Two geared stepper motors drive the wheels of a 275 g floor robot, and one part must hold them back to back on a common axle. Each can is 28 in diameter and 19 long, with its centre 8 mm ahead of the shaft; the front faces stand 60 apart, and each has a 0.8 mm plate with ears 7 wide, one above the other, with 4.2 holes 35 apart. From the front, a lead cover 14.6 wide sticks out of each can and must stay free. A cradle's nose, 20 wide and 29 high, comes from the rear between the motors, centred on the cans' height with its end 1.4 mm ahead of their centre line, and takes two M3 x 10 screws 19 apart. The board's carrier passes 21 mm above the cans' centre. Each wheel brings up to 10 N, 40 mm from the robot's middle, and 34 mN m; 200 brackets are needed a year.

The motors need a firm seat, but their lead covers must stay free in front. Two horizontal bars, 10 mm deep and joined by a web, do this: they hold each can above and below and leave its front open.

The cans slide into round seats of 28.3 mm. Beside the web, each bar is 21 - 14.15 = 6.85 mm high at its thinnest. A wheel's 10 N acts 29.7 mm outside the web; shared by two bars, that gives 297/(2 x 78) = 1.9 MPa, so stiffness and screw room govern the size. The ear screws have about 2 mm of plastic on either side of their pilots.

The ears lie in troughs 1 mm deep with 0.1 mm of play a side. These centre the motor fore and aft and stop it turning; the round seats hold its height to 0.15 mm either way, and the screws only clamp.

The nose seats in a pocket behind a 3.6 mm web, which leaves 6.4 mm of a 10 mm screw for thread. I print the bracket in PETG on its front, so that the bars bend along the layers.

The model, in build123d:

```python
"""Motor bracket. An H of two bars and a web. Origin on the line of the cans' centres."""

from build123d import *

UP = (Align.CENTER, Align.CENTER, Align.MIN)
DOWN = (Align.CENTER, Align.CENTER, Align.MAX)
PLAY = 0.3  # between a printed face and what it takes
LEAD_IN = 0.4
SCREW_L = 10
CLEAR, PILOT, TIP_ROOM = 3.4, 2.5, 1
FLANGE_T = 3.6  # under a head, which leaves two diameters of thread in the plastic
FIT = 0.1  # a side, where one piece locates another
TRACK = 80
CAN_D = 28
CAN_WALL = 0.8
EAR_PITCH = 35
EAR_W = 7
SHAFT_L = 10
MOTOR_Y = TRACK / 2 - SHAFT_L
BAR_W, BAR_TOP = 10, 21  # the bars' outer faces lie BAR_TOP from the axle
EAR_SEAT = 1  # depth of the troughs that centre the motors' ears
SEAT_FLATS = 27  # across the blunted horns of the cans' seats
NOSE_H, NOSE_SCREWS = 29, 19
CRADLE_W = 20

ears, seat = MOTOR_Y - CAN_WALL, (CAN_D + PLAY) / 2
web_w, trough = CRADLE_W + 2 * PLAY, EAR_W / 2 + FIT
with BuildPart() as bracket:
    Box(BAR_W, 2 * (ears + EAR_SEAT), 2 * BAR_TOP)
    chamfer(bracket.edges().filter_by(Axis.Y), LEAD_IN)
    with BuildSketch():  # the ears of the 28BYJ-48 lie in upright troughs, which centre it fore and aft and clock it
        Polygon((-trough, ears), (trough, ears), (trough + EAR_SEAT, ears + EAR_SEAT), (-trough - EAR_SEAT, ears + EAR_SEAT), align=None)
        mirror(about=Plane.XZ)
    extrude(amount=BAR_TOP, both=True, mode=Mode.SUBTRACT)
    for side in (-1, 1):  # the cans slide into round seats
        with Locations(Plane((0, side * ears, 0), x_dir=(0, 0, 1), z_dir=(0, side, 0))):
            Cylinder(seat, ears - web_w / 2, align=DOWN, mode=Mode.SUBTRACT)
            Box(SEAT_FLATS, BAR_W, ears - web_w / 2, align=DOWN, mode=Mode.SUBTRACT)
            Cone(seat, seat + LEAD_IN, LEAD_IN, align=DOWN, mode=Mode.SUBTRACT)
            Cylinder(seat + LEAD_IN, EAR_SEAT, align=UP, mode=Mode.SUBTRACT)
            with GridLocations(EAR_PITCH, 1, 2, 1):
                Hole(PILOT / 2, SCREW_L + TIP_ROOM)
    with Locations((FLANGE_T, 0, 0)):  # the cradle's nose seats between the bars
        Box(BAR_W, web_w, NOSE_H + 2 * PLAY, mode=Mode.SUBTRACT)
    with Locations(Plane.YZ):
        with GridLocations(1, NOSE_SCREWS, 1, 2):
            Hole(CLEAR / 2)

result = bracket.part
```
